We want the soft working surface of a vacuum robot's floor roller. It must lift dust and crumbs from hard floors and rugs, bring them to the middle, and give hair little to hold on to.

It covers a polypropylene core 157 long, which tapers from 19.2 across at the drive end to 21.9 at the other. The axis runs 20 above the floor, inside a floating hood of radius 21, which can sink by 1. A guard under the hood frames the mouth that the blades reach through; at its underside, 4 above the floor, the mouth is 155.8 long. The roller can shift by 1 toward the drive end. The air leaves through an opening 54 wide at the middle, behind the roller.

The roller turns at 1,300 rpm, anticlockwise seen from the drive end, while the robot moves at 0.3 m/s. Torque peaks at 0.2 N m. 60,000 a year.

Hair winds into bristles, so I use four solid blades on a closed sleeve. TPE is soft enough to pass over a floor quietly, and it bonds to polypropylene when moulded over it. That bond carries the torque without keys.

The blades reach a diameter of just under 40: they brush the floor and clear the hood by 1 mm. They are 2.2 thick at the root and 1.2 at the tip, and stand 7.7 proud of the sleeve, so they can bend over a crumb.

The blades are 152 long, and so end 2.5 short of the core at each end. At 156 they would be too long for the guard's mouth of 155.8: their ends would rub on it by 0.1, and by 1.1 at the drive end once the roller has shifted. At 152 they clear it by 1.9, and by 0.9 at the worst.

Each blade is a V. Its ends lead its middle by 30 degrees in the direction of turning. Contact with the floor therefore starts outside and runs inward, toward the opening.

Four blades at 1,300 rpm strike 87 times a second. At 0.3 m/s that is once every 3.5 mm of floor.

The sleeve is 24.6 across all along. Its wall takes up the core's taper, from 2.7 at the drive end to 1.3.

The model, in CadQuery:

```python
"""Roller fins. Soft sleeve with four V-shaped blades that gather dirt to the middle.
The roller's axis is z, with z = 0 at its middle and the drive end at +z."""

import math
import cadquery as cq


def tan(angle):
    return math.tan(math.radians(angle))


FINE = 0.5
ROLLER_D = 40
ROLLER_HALF = 78.5
FINS = 4

CORE_R, CORE_TAPER = 9.6, 2 * ROLLER_HALF * tan(FINE)
FIN_TWIST = 30
FIN_HALF = ROLLER_HALF - 2.5              # the blades' ends clear the guard's mouth, even when the roller has shifted


def fin_turn(z):
    """The angle at which the first blade stands at z."""
    return 180 / FINS + FIN_TWIST * (abs(z) / FIN_HALF - 0.5)


FIN_STATIONS = [k * FIN_HALF / 2 for k in range(-2, 3)]

h, r, tip = ROLLER_HALF, CORE_R, ROLLER_D / 2 - 0.02
blade = cq.Wire.makePolygon(
    [cq.Vector(r + 2, -1.1, 0), cq.Vector(tip, -0.6, 0), cq.Vector(tip, 0.6, 0), cq.Vector(r + 2, 1.1, 0)],
    close=True,
)
vee = cq.Solid.makeLoft(
    [blade.moved(cq.Location(cq.Vector(0, 0, z), cq.Vector(0, 0, 1), fin_turn(z))) for z in FIN_STATIONS],
    True,
)

result = (
    cq.Workplane("XZ")
    .polyline([(r, h), (r + 2.7, h), (r + 2.7, -h), (r + CORE_TAPER, -h)])
    .close()
    .revolve(360, (0, 0, 0), (0, 1, 0))
)
for k in range(FINS):
    result = result.union(cq.Workplane(obj=vee).rotate((0, 0, 0), (0, 0, 1), 360 * k / FINS))
```
